A cargo door on a delivery robot hangs on two parallel arms. A stronger arm carries it. This one is turned by the motor and swings the door through 110 degrees, and it must not take the door's weight, even if the door settles by 2 mm.

- Motor end: a hub 25.4 across on an 8 mm shaft, with three M3 threads on a 9 mm radius, 120 degrees apart, one of them in line with the far pivot.
- Door end: 177 mm away, a 6 mm pin in a flanged bush. The bush is 8 outside, is pressed in, and has a barrel 3 mm long.
- Torque: 1.5 N·m in use, 6 N·m when the motor's clutch slips.
- Height free for the arm: 18 mm.
- 6,000 a year; dry, indoors.

The arm should be stiff in the plane it turns in and soft up and down. A flat strip does that, so I laser-cut it from 3.04 mm mild steel and zinc plate it. The bush's 3 mm barrel suits the same gauge.

The strip is 16 wide. At 6 N·m its section of 130 mm³ sees 46 MPa, far below yield. Up and down it gives way at about 5 N per mm over the 164 mm beyond the hub, so a door that settles 2 mm puts only some 10 N on it, and the other arm keeps the weight.

At the motor end the strip grows into a 28 mm disc, which covers the hub and leaves metal round the three 3.4 mm screw holes. At the door end the 8 mm bore has 4 mm of metal round it. It is drilled and reamed after cutting, with a 0.5 mm lead-in on both faces so that the bush starts straight.

CAD program (OpenSCAD, mm):

```openscad
// Door crank.

$fn = 96;

PLATE = 3.04;
CLEAR_M3 = 3.4;  // ISO 273 medium
LEAD_IN = 0.5;
CRANK_BUSH = [6, 8, 12];
LINK_L = 177;
CRANK_W = 16;
HUB_SCREW_R = 9;
MOTOR_SHAFT = 8;
eps = 0.01;


module drill(diameter, depth) {
    translate([0, 0, -eps])
        cylinder(d = diameter, h = depth + 2 * eps);
}

// A 45 degree countersink, open at z = 0.
module lead_in(diameter) {
    translate([0, 0, -eps])
        cylinder(r1 = diameter / 2 + LEAD_IN + eps, r2 = diameter / 2, h = LEAD_IN + eps);
}

// A bore with a lead-in at both ends.
module seat_bore(diameter, length) {
    drill(diameter, length);
    lead_in(diameter);
    translate([0, 0, length])
        mirror([0, 0, 1])
            lead_in(diameter);
}

module bar(length, width) {
    hull()
        for (x = [0, length])
            translate([x, 0])
                circle(d = width);
}

module crank_blank() {
    difference() {
        linear_extrude(PLATE) {
            bar(LINK_L, CRANK_W);
            circle(HUB_SCREW_R + 5);
        }
        drill(MOTOR_SHAFT + 0.5, PLATE);
        for (angle = [0, 120, 240])
            rotate([0, 0, angle])
                translate([HUB_SCREW_R, 0, 0])
                    drill(CLEAR_M3, PLATE);
    }
}


difference() {
    crank_blank();
    translate([LINK_L, 0, 0])
        seat_bore(CRANK_BUSH[1], PLATE);
}
```
